This link hangs from the hip arm of a lifting aid and carries the thigh cuff. One shape must serve left and right.

Datum: hinge pin axis, running fore and aft (y); x outward, z up.
- Pin 8 mm, in two flanged bushes: 10 mm outside, 8.5 mm deep, flange 15 × 1. The fork is 24.2 mm wide inside.
- Stop slopes in the fork, 15 mm wide, meet a flat on the wearer's side, 8.5 mm from the pin axis: 4 to 13 mm below it at 15° in, 4 to 8.5 mm above it at 30° out.
- Cuff plate: against the face x -6.5, M5 screws at z -185 and -215.
- Cover: M3 screws from the wearer's side at z -98 and -160, into 7.5 mm posts that end at x -2.
- Load: 160 N fore or aft at x -90, z -200.
- -20 to +50 °C, sweat; 600 a year.

The cuff's force bends the link fore and aft, with 160 × 0.2 = 32 N m at the pin. So the section is deep that way: 22 mm, against 13 mm in thickness. 

It is milled from 7075-T6, tumbled and anodised against sweat. Three triangular pockets, 9 mm deep, lighten the upper part and leave a 4 mm web. At the first of them bending gives 160 × 177 / 714 mm³ = 40 MPa. The cuff's offset twists the web there with 160 × 90 / (0.29 × 22 × 4²) = 141 MPa. Below z -84 the link thins to 8 mm. Two more pockets there leave 4.5 mm, which also seats the cover's posts. 

On the wearer's side the eye stays flat from top to 13.5 mm below the pin, as this face meets both stops. Only its triangles differ front to back, so it fits either leg. A bush is pressed in from each end, so the bore has a 0.3 mm lead-in at both mouths. At a sharp mouth the bush could start askew and shave the bore.

The part in FreeCAD (millimetres):

```python
"""Hinge link."""

import math
import FreeCAD as App
import Part
from FreeCAD import Vector

CLEAR = {2: 2.2, 2.5: 2.9, 3: 3.4, 4: 4.5, 5: 5.5, 6: 6.6}
LEAD = 0.3  # lead-in chamfer
LINK_HALF = 11
LINK_THICK = 13
LINK_LONG = 224
EYE_R, EYE_FLAT = 8.5, 13.5
CUFF_Z = -200
CUFF_SCREWS = (-185, -215)
SLEEVE_SCREWS, LINK_WEB = (-98, -160), 4.5
BACK = App.Placement(Vector(), App.Rotation(Vector(1, 0, 0), 90))  # sketches in x and z; its offsets count backward
SIDE = App.Placement(Vector(), App.Rotation(Vector(1, 1, 1), 120))  # sketches in y and z; its offsets count along x


def oblong(x0, x1, y0, y1, r=0):
    return [(x0, y0, r), (x1, y0, r), (x1, y1, r), (x0, y1, r)]


def corners_of(corners):
    """Each corner with the ways in and out of it, and its radius."""
    points = [Vector(c[0], c[1], 0) for c in corners]
    for k, c in enumerate(corners):
        p = points[k]
        a = (p - points[k - 1]).normalize()
        b = (points[(k + 1) % len(points)] - p).normalize()
        yield p, a, b, c[2] if len(c) > 2 else 0


def outline(corners):
    """A face through corners (x, y) or (x, y, radius)."""
    ends, edges = [], []
    for p, a, b, r in corners_of(corners):
        half = a.getAngle(b) / 2
        reach = r * math.tan(half)
        mid = p + (b - a).normalize() * (r * (1 / math.cos(half) - 1)) if r else None
        ends.append((p - a * reach, mid, p + b * reach))
    for (start, mid, end), following in zip(ends, ends[1:] + ends[:1]):
        if mid is not None:
            edges.append(Part.Arc(start, mid, end).toShape())
        edges.append(Part.LineSegment(end, following[0]).toShape())
    return Part.Face(Part.Wire(edges))


def prism(corners, z0, z1, plane):
    """The outline from z0 to z1."""
    face = outline(corners)
    face.translate(Vector(0, 0, z0))
    return face.extrude(Vector(0, 0, z1 - z0)).transformed(plane.toMatrix())


def make_hinge_link():
    half = LINK_THICK / 2
    eye = [(half, -9, 8), (EYE_R, -3, 8), (EYE_R, EYE_R, EYE_R), (-EYE_R, EYE_R), (-EYE_R, -EYE_FLAT), (-half, -EYE_FLAT - 6, 8)]  # its flat meets the arm at both ends of the range
    link = prism([(-half, -LINK_LONG), (half, -LINK_LONG), *eye], -LINK_HALF, LINK_HALF, BACK)
    link = link.cut(prism(oblong(-20, 20, -LINK_LONG, -84), 1.5, half, SIDE))  # slimmer inside the sleeve
    for k, z in ((1, -23), (-1, -37), (1, -51)):
        link = link.cut(prism([(k * 8.5, z - 13, 2.2), (k * 8.5, z + 13, 2.2), (-k * 8.5, z, 2.2)], half - 9, half, SIDE))
    for span in ((-174, -89), (CUFF_Z - 9, CUFF_Z + 9)):
        link = link.cut(prism(oblong(-7, 7, *span, 4.5), LINK_WEB - half, half, SIDE))

    # a bush is pressed in from each end
    r = 10 / 2
    profile = Part.makePolygon([
        Vector(0, -LINK_HALF, 0),
        Vector(r + LEAD, -LINK_HALF, 0),
        Vector(r, -LINK_HALF + LEAD, 0),
        Vector(r, LINK_HALF - LEAD, 0),
        Vector(r + LEAD, LINK_HALF, 0),
        Vector(0, LINK_HALF, 0),
        Vector(0, -LINK_HALF, 0),
    ])
    link = link.cut(Part.Face(profile).revolve(Vector(0, 0, 0), Vector(0, 1, 0), 360))

    for screws, d in ((CUFF_SCREWS, 5), (SLEEVE_SCREWS, CLEAR[3])):
        for z in screws:
            link = link.cut(Part.makeCylinder(d / 2, LINK_THICK, Vector(-half, 0, z), Vector(1, 0, 0)))
    return link.removeSplitter()


result = make_hinge_link()
Part.show(result)
```
